- Connects a sight glass to the expansion valve in a laboratory chiller, carrying liquid R404A at up to 28 bar.
- Positions in mm from the cabinet's centre at floor level: x right, y rear, z up.
- Sight glass: socket facing up, mouth at (-215,30,445).
- Expansion valve: socket facing down, mouth at (-232.3,-56.7,535).
- Both sockets have a 9.62 bore, 10 deep, and are brazed by torch.
- Neighbours to clear: the left panel at x -313; a lagged drain hose in front, reaching back to y -93; a lagged suction pipe, 40 across, at (-165.6,42.6).
- Surroundings: warm air from the condenser fan.
- Make 500 a year.

The sockets face each other but are offset by 88 mm sideways, with only 90 mm of height between their mouths. The line therefore goes up, across and up again, with two right-angle bends.

The bend radius is 20 mm, about twice the tube's diameter. The level leg runs at z = 490, midway between the mouths, which leaves 35 mm of straight tube at each end: 10 mm in the socket and 25 mm in the open, where the torch can reach. With a 40 mm radius only 5 mm would stay in the open, and the level leg would keep just 8 mm of straight for the bender.

The tube is copper, 9.52 x 0.8 mm, to suit the sockets and to braze easily. At 28 bar its wall carries 2.8 x 7.92 / (2 x 0.8) = 14 MPa. The whole piece takes about 181 mm of tube.

The model, in build123d:

```python
"""Liquid line."""

from math import cos, radians, sin
from build123d import *

Z_BASE = 110
TANK_Y = -15
COIL_R = 222
COIL_START = 210
Z_COIL = 890
COIL_BEND = 40
COIL_LEAD = 40
Z_TAILS = 575
RECEIVER = (-215, 30)
RECEIVER_H = 185
LIQUID_D = 9.52
LINE_WALL = 0.8
LAP = 10
DRIER_L, GLASS_L, TXV_L = 110, 60, 50
Y = Vector(0, 1, 0)


def polar(r, angle, z=0):
    return Vector(r * cos(radians(angle)), r * sin(radians(angle)), z)


def on_tank(r, angle, z):
    return polar(r, angle, z) + Y * TANK_Y


COIL_FOOT = on_tank(COIL_R, COIL_START, Z_COIL)
INLET_TAIL = tuple(COIL_FOOT + polar(COIL_LEAD + COIL_BEND, COIL_START - 90))[:2]
Z_DRIER = Z_BASE + RECEIVER_H - LAP
Z_GLASS = Z_DRIER + DRIER_L - LAP
Z_TXV = Z_TAILS + LAP - TXV_L
LIQUID_LINE = ([(*RECEIVER, Z_GLASS + GLASS_L - LAP), (*RECEIVER, 490), (*INLET_TAIL, 490), (*INLET_TAIL, Z_TXV + LAP)], LIQUID_D, LINE_WALL, 20)


def route(points, radius):
    with BuildLine() as line:
        FilletPolyline(*points, radius=radius) if len(points) > 2 else Line(*points)
    return line.wire()


def pipe(points, d, wall, radius):
    """A tube through corner points; without a wall, a rod."""
    path = route(points, radius)
    with BuildPart() as part:
        with BuildSketch(Plane(path @ 0, z_dir=path % 0)):
            Circle(d / 2)
            if wall:
                Circle(d / 2 - wall, mode=Mode.SUBTRACT)
        sweep(path=path)
    return part.part


result = pipe(*LIQUID_LINE)
```
